A floor-mounted robot stands on a hollow cast foot, 146 mm square, and this part closes the 98 mm bore in its underside so that fingers and dropped screws stay away from the wiring. Measured from the sole and the foot's centre, it bears on a machined face 7 mm up, in a round recess 126 mm across that is crossed by a channel 34 mm wide running along y to both edges of the foot; M4 threads 8 mm deep open in that face at x = ±56 and y = ±66 mm. Nothing may stand below the sole, the part carries only its own weight indoors, and 400 are needed a year.

The part carries no load, so 1.5 mm steel sheet is enough, laser-cut and zinc-plated. A flat blank needs no tool.

The depth works out easily: 1.5 mm of plate and a 2.2 mm domed M4 head use 3.7 of the 7 mm, which leaves 3.3 mm above the floor.

A disc 124 mm across covers the bore and laps 13 mm onto the face around it, with 1 mm of play in the recess. It cannot reach the two threads at y = ±66, so a strip 30 mm wide and 142 mm long crosses it along the channel. The strip has 2 mm of play at each side and stops 2 mm short of the foot's edges. The four holes are 4.5 mm, which takes up the casting's drilling error.

CAD program (build123d, mm):

```python
"""Bottom plate, the way up it is fitted. z = 0 is its lower face, 5.5 mm above the sole; x and y start at the foot's centre."""

from build123d import *

CLEAR = {2.5: 2.9, 3: 3.4, 4: 4.5, 5: 5.5, 6: 6.6, 8: 9}
FOOT = 146
FOOT_CHANNEL = 34
FOOT_RECESS = 126
PLATE_T, PLATE_SCREWS = 1.5, [(0, 66), (0, -66), (56, 0), (-56, 0)]

with BuildPart() as plate:
    with BuildSketch():
        Circle(FOOT_RECESS / 2 - 1)
        RectangleRounded(FOOT_CHANNEL - 4, FOOT - 4, 3)
        with Locations(*PLATE_SCREWS):
            Circle(CLEAR[4] / 2, mode=Mode.SUBTRACT)
    extrude(amount=PLATE_T)

result = plate.part
```
